We need a crankshaft that turns at 2,100 rpm and shakes a load through a 19 mm stroke. The peak force is 650 N, once each turn, and the peak torque 3.3 N m.

Distances run rearward along the axis from the flywheel's front face:
- connecting rod: sealed needle bearing without inner ring, 12 mm bore, from -21 to -7
- flywheel with boss: 17.2 mm bore, 0 to 24
- ball bearing: 17 mm bore, 24 to 36
- loose spacer: 17.25 mm bore, 36 to 70
- ball bearing: 15 mm bore, 70 to 81
- shim, then belt pulley: 14 mm bore, 82 to 104

Flywheel and pulley have keyways for 5 x 5 x 16 mm keys. The flywheel's keyway is on its heavy side, which must lie opposite the crank pin. The rod goes on last, from the front; only then is a fixed plate screwed on there, at -36. Everything else slides on from the rear. It runs in a closed, dry case for about 125 hours a year; 300 machines a year.

The rod goes on from the front, so the crank pin is overhung, 9.5 mm off the axis for a 19 mm stroke. The force acts 44 mm from the front bearing's centre: 650 x 44 = 29 N m, or about 60 MPa in the 17 mm journal. This stress rises and falls twice each turn, so the steel is 42CrMo4. The needles run directly on the 12 mm pin, which is hardened and ground.

A 34 mm collar, 6.5 mm thick, joins pin and shaft and is the stop for the flywheel. Behind it the diameter falls in steps: 17.18, 17.01, 16.8, 15.01 and 13.98 mm. Each part slides freely until it reaches its own seat, and only the bearings are pressed, by 0.01 mm.

The shaft ends 1 mm inside the pulley, so an M5 screw in its end clamps the whole row against the collar. The keyways lie opposite the pin. A circlip groove leaves the 14 mm needle bearing 1 mm of play along the pin. A sharp edge at the pin's tip could cut the bearing's seals as the rod goes on, so the tip has a chamfer of 0.6 mm at 45 degrees; of the 1.9 mm beyond the groove, 1.3 mm keeps its full diameter. The groove's edges are deburred for the same reason.

CAD program (build123d, mm):

```python
"""Crankshaft. Along z from the flywheel's face; the crank pin lies at -x, the keyways at +x."""

from build123d import *

T = 1.5
STROKE = 19
BIG_END_T = 14
THROW = STROKE / 2
MOTOR_SHAFT = 14
FRONT_Y = 230
REAR_Y = 275
REAR_T = 15
BEARING_D = 17
BEARING_W = 12
BEARING_LIP = 3
TAIL_D = 15
TAIL_W = 11
BEARING_YS = FRONT_Y + BEARING_LIP, REAR_Y + REAR_T - TAIL_W
FLY_Y = 209
FLY_BORE = 17.2
COLLAR_D, COLLAR_T, CRANKPIN_D, CRANKPIN_L, CRANKPIN_GROOVE = 34, 6.5, 12, 18, 11.5
PULLEY_Y = REAR_Y + REAR_T + 1
PULLEY_L = 22
JOURNAL_L, CRANK_L, CRANK_THREAD = PULLEY_Y - FLY_Y - 0.5, PULLEY_Y + PULLEY_L - FLY_Y - 1, 16
CLIP_Z, CLIP_W = -COLLAR_T - BIG_END_T - 1, 1.1  # DIN 471 12 x 1
KEY_W = 5
KEY_L = 16
KEY_SUNK = 3
KEYS = (12, FLY_BORE), (PULLEY_Y - FLY_Y + 11, MOTOR_SHAFT)  # place along the crankshaft, seat diameter
FIT = 0.02
TIGHT = 0.01
LEAD_IN = 0.6
LANDS = [(FLY_BORE - FIT, BEARING_YS[0] - FLY_Y - 0.5), (BEARING_D + TIGHT, BEARING_YS[0] + BEARING_W - FLY_Y + 1),  # diameter and end
         (BEARING_D - 0.2, BEARING_YS[1] - FLY_Y - 1), (TAIL_D + TIGHT, JOURNAL_L), (MOTOR_SHAFT - FIT, CRANK_L)]  # each part slides freely up to its seat
PITCH = {3: 0.5, 4: 0.7, 5: 0.8, 6: 1, 8: 1.25, 10: 1.5}
UP, DOWN = (Align.CENTER, Align.CENTER, Align.MIN), (Align.CENTER, Align.CENTER, Align.MAX)


def holes(places, d, depth=2 * T):
    """Holes in the open part; each goes down its place's z."""
    with Locations(*places):
        Cylinder(d / 2, depth, align=DOWN, mode=Mode.SUBTRACT)


def tapped(places, d, depth):
    """Blind threads, drilled three pitches deeper."""
    holes(places, d, depth)
    holes(places, d - PITCH[d], depth + 3 * PITCH[d])


def turned(*steps, bore=0):
    """A round piece from (diameter, from, to) along z."""
    with BuildPart() as part:
        for d, start, end in steps:
            with Locations((0, 0, start)):
                Cylinder(d / 2, end - start, align=UP)
        if bore:
            Hole(bore / 2)
    return part.part


tip = -COLLAR_T - CRANKPIN_L
with BuildPart() as crank:
    add(turned((COLLAR_D, -COLLAR_T, 0), *[(d, 0, end) for d, end in LANDS]))
    with Locations((-THROW, 0)):
        add(turned((CRANKPIN_D, tip, CLIP_Z - CLIP_W), (CRANKPIN_GROOVE, tip, CLIP_Z), (CRANKPIN_D, CLIP_Z, -COLLAR_T)))
    chamfer(crank.edges().group_by(Axis.Z)[0], LEAD_IN)  # the pin's tip spares the seals of the rod's bearing
    tapped([(0, 0, CRANK_L)], 5, CRANK_THREAD)
    for z, d in KEYS:
        with BuildSketch(Plane.YZ.offset(d / 2 - KEY_SUNK)), Locations((0, z)):
            SlotOverall(KEY_L, KEY_W, rotation=90)
        extrude(amount=KEY_W, mode=Mode.SUBTRACT)

result = crank.part
```
